A gripper that pulls weeds has three plastic fingertips, one facing two. Each needs a gripping surface, so we use fifteen a year plus spares.

Datum: the fingertip's knuckle axis. The tip's inner face is flat, 22 mm wide, and ends 41 mm from the axis, with slightly rounded edges. Stems are gripped between 10 and 40 mm from the axis. When the hand is shut, opposite faces stand parallel and 6 mm apart, and thin stems must still be held then.

Each finger presses with about 29 N. The hand has to hold 1.5 kg by friction alone, between one finger and the other two. The stems are wet, muddy and sometimes thorny, and the hand works in full sun. Worn ones should be cheap to replace.

Friction is the whole job. The load is 14.7 N and two sides press with 29 N, so the surface needs a friction of at least 14.7 / 58 = 0.25. Rubber should give more than that, even when wet, though muddy stems have to be tried. EPDM stands sun and water.

The pad is 3 mm thick. Two of them fill the 6 mm between the shut faces, so they meet flat and hold even a thin stem, and the rubber gives a little round a thick one.

It covers the face from 8 to 40 mm beyond the knuckle and is 21 mm wide. That keeps it 0.5 mm inside the tip's sides and 1 mm short of its end, so no loose edge catches on leaves. The corners have 2 mm radii, which peel less easily.

It is laser-cut from sheet and glued on, so a worn pad costs little.

The model, in FreeCAD:

```python
"""Finger pad. x is the distance from the knuckle axis along the tip; z = 0 is the tip's inner face, not the axis."""

import FreeCAD as App
import Part
from FreeCAD import Vector

TIP_L = 41
TIP_W = 22
PAD_T = 3

pad = Part.makeBox(TIP_L - 1 - 8, TIP_W - 1, PAD_T, Vector(8, -(TIP_W - 1) / 2, 0))
corners = [
    e for e in pad.Edges
    if abs(e.Vertexes[0].Z - e.Vertexes[-1].Z) > PAD_T / 2
]
result = pad.makeFillet(2, corners)

Part.show(result)
```
